Wires and two air hoses, a loose bundle about 13 mm thick, run down through the hollow shaft of a robot's base gear. The shaft spins at up to 2,740 rpm and would wear through them. Something must stand between the two.

Distances count downward from the gear's back face, which is bolted against the turret.

- The shaft's bore is 35 mm. The shaft starts at 0.5 mm and ends at 67.5 mm, and a pulley, nowhere narrower, carries on to 76 mm.
- The bundle must be held on the axis to at least 100 mm, so that it can't swing against the pulley.
- The turret has a recess above the gear, Ø51 and 2 mm deep. The gear's back face covers it, but for a Ø45 hole.
- The part turns with the turret and must never touch the shaft.
- The bundle twists inside it as the joint turns by 170° each way.
- 1,500 a year.

This is a thin tube that wires slide in, so I choose acetal: it is smooth, and harmless to insulation if they rub.

Moulding looks natural, but a mould with a core 110 mm long is a dear tool for 1,500 plain tubes a year. So it is turned, on the outside while the bar is still solid and stiff, and then drilled through.

The tube is Ø34, which leaves 0.5 mm all round to the spinning bore. A wall of 1.5 mm leaves a 31 mm way for the 13 mm bundle, with room to twist. It reaches 107.5 mm, some 31 mm past the pulley.

A flange, just under Ø51 and 1.9 mm thick, drops into the turret's recess. The gear's back face overlaps it by 3 mm and traps it, so it needs no screws or glue. The shaft's end stays 0.5 mm below it. A flange just as thick as the recess is deep would, if slightly over size, hold the gear off the turret. So it is 0.1 mm thinner, and with that play the tube can lean by only 0.15 mm at the pulley's end. The bore's ends are chamfered by 0.6 mm for the wires' sake.

CAD program (CadQuery, mm):

```python
"""J1 liner. Keeps the harness off the gear's fast hollow shaft, and on the axis well beyond it.
z points down in the robot, and the gear's back face is z = -42."""

import cadquery as cq

PLAY = 0.04  # off every spigot that is pushed home by hand

GEAR_LENGTH = 42
SHAFT, BORE, SHAFT_LENGTH = 45, 35, 25.5
LINER_FLANGE, LINER_WALL, LINER_REACH = 2, 1.5, 40
FLANGE_PLAY = 0.1  # the flange is so much thinner than its recess is deep, and can't hold the gear off the turret


def steps(*stations, lead, inside=False):
    """One side of a turned profile, from stations (diameter, from z, to z) in rising order, with a lead-in at both ends."""
    points = [(d / 2, z) for d, *ends in stations for z in ends]
    (first, low), (last, high), way = points[0], points[-1], lead if inside else -lead
    return [(first + way, low), (first, low + lead), *points[1:-1], (last, high - lead), (last + way, high)]


def tube(outside, inside):
    """A turned body between two such sides."""
    return cq.Workplane("XZ").polyline([*outside, *inside[::-1]]).close().revolve(360, (0, 0), (0, 1))


low, high = -GEAR_LENGTH - LINER_FLANGE + FLANGE_PLAY, SHAFT_LENGTH + LINER_REACH

liner = tube(
    steps((SHAFT + 6 - PLAY, low, -GEAR_LENGTH), (BORE - 1, -GEAR_LENGTH, high), lead=0.3),
    steps((BORE - 1 - 2 * LINER_WALL, low, high), lead=0.6, inside=True),
)

result = liner
```
